Where the swinging handle of a pool-floor robot enters the lid, there is an opening of about 53 × 26 mm. The pumps suck below it, so it must be closed while the handle still moves. Heights are from the pivot axis; sideways from the handle leg's middle, outward positive.

- Lid: flat underside 16 mm up; two 2.9 mm screws at 2.5 mm, 35 mm fore and aft. Two ribs reach down from it to the top of the pivot, at −12.6 to −10.3 mm and at 15.7 to 18 mm. They are 7 mm wide at the foot and 8.6 mm at the root.
- Handle socket: 7 mm pivot, to be carried on both sides of shoulders 9 mm across that span −9.4 to 14.9 mm.
- Swing: 35° each way, then a stop. The socket's pads stand 9 mm from the axis.
- Its tail, 9.2 × 17 mm and centred at −18 mm, must pass as this part is fitted from below.
- A weight swings below, its top 16 mm from the axis.
- Load: half the fin's weight, 0.6 N, and bumps at the stops. The lid takes the lift.
- Sand must not collect.
- 60,000 a year.

The opening needs a floor, the pivot a bearing and the swing two stops. A moulded ABS trough with 2.4 mm walls is all three.

Its ends slope at 35° and lie 9 mm from the pivot's axis, so the socket's pads meet them flat. Both side walls have a U-shaped notch of 3.7 mm radius, open at the top. The pivot is laid in with 0.2 mm of play, and the lid closes the notches from above.

The flange is 39 × 60 mm and covers the opening all round. Two ears carry the screws, and a notch in its inner edge lets the socket's tail pass.

The floor lies 7 mm under the axis. Its outside is 9.4 mm down, clear of the swinging weight. A slot of 8 × 2 mm lets sand fall out; at 16 mm² it lets only a little water past the filter.

Everything is open upward, so the mould needs no slides.

CAD program (CadQuery, mm):

```python
"""Pivot trough. Carries a socket's pivot and shuts the opening in the lid, so that hardly any water gets past the filter.

The origin is the robot's middle at floor level, with X outward and Z up: the pivot's axis is at Z = 92,
the middle of the handle's leg at X = 88.5 and the lid's underside at WELL_Z."""

from math import cos, radians, tan
import cadquery as cq

CLEAR_D = 3.3
WELL_Z = 108
PAD_Y = 9
PIVOT_Z, PIVOT_D, SWING = 92, 7, 35
TROUGH_X0, TROUGH_X1, TROUGH_Z, TROUGH_WALL = 78.4, 104.1, 85, 2.4
TROUGH_SCREWS = [(91, -35), (91, 35)]
TROUGH_DRAIN = (8, 2)  # lets sand fall out under the pivot
MAGNET_X = 70.5
TAIL_T, TAIL_W = 9.2, 17


def trough_body(grow, top):
    """The room in a trough, or with grow its outside: the sloping ends stop the socket."""
    def reach(z):
        return (z - PIVOT_Z) * tan(radians(SWING)) + (PAD_Y + grow) / cos(radians(SWING))
    low = TROUGH_Z - grow
    x0, x1 = TROUGH_X0 - grow + 0.3, TROUGH_X1 + grow - 0.3
    y0, y1 = reach(low), reach(top)
    return cq.Workplane("XZ", origin=(x0, y0, low)).wedge(
        x1 - x0, top - low, 2 * y0, -0.3, y0 - y1, x1 - x0 + 0.3, y0 + y1, centered=False
    )


def trough_notch():
    half = PIVOT_D / 2 + 0.2
    return (
        cq.Workplane("YZ", origin=(TROUGH_X0 - 8, 0, 0))
        .moveTo(-half, PIVOT_Z)
        .threePointArc((0, PIVOT_Z - half), (half, PIVOT_Z))
        .lineTo(half + 0.9, WELL_Z)
        .lineTo(-half - 0.9, WELL_Z)
        .close()
        .extrude(TROUGH_X1 - TROUGH_X0 + 11.9)
    )


flange_plane = cq.Workplane("XY", origin=(0, 0, WELL_Z - TROUGH_WALL))
flange_x = TROUGH_SCREWS[0][0] - 0.5
ears = flange_plane.center(flange_x, 0).slot2D(2 * TROUGH_SCREWS[1][1] + 12, 12, 90).extrude(TROUGH_WALL)
screws = flange_plane.pushPoints(TROUGH_SCREWS).circle(CLEAR_D / 2).extrude(TROUGH_WALL)
# Lets the socket's tail through
tail = flange_plane.center(MAGNET_X, 0).rect(TAIL_T + 0.8, TAIL_W + 1.4).extrude(TROUGH_WALL)

flange = (
    flange_plane.center(flange_x, 0)
    .rect(39, 60)
    .extrude(TROUGH_WALL)
    .edges("|Z")
    .fillet(5)
    .union(ears)
    .cut(screws)
    .cut(tail)
)

drain = cq.Workplane("XY", origin=((TROUGH_X0 + TROUGH_X1) / 2, 0, TROUGH_Z - TROUGH_WALL)).box(
    *TROUGH_DRAIN, TROUGH_WALL, centered=(True, True, False)
)

result = (
    trough_body(TROUGH_WALL, WELL_Z)
    .union(flange)
    .cut(trough_body(0, WELL_Z))
    .cut(trough_notch())
    .cut(drain)
)
```
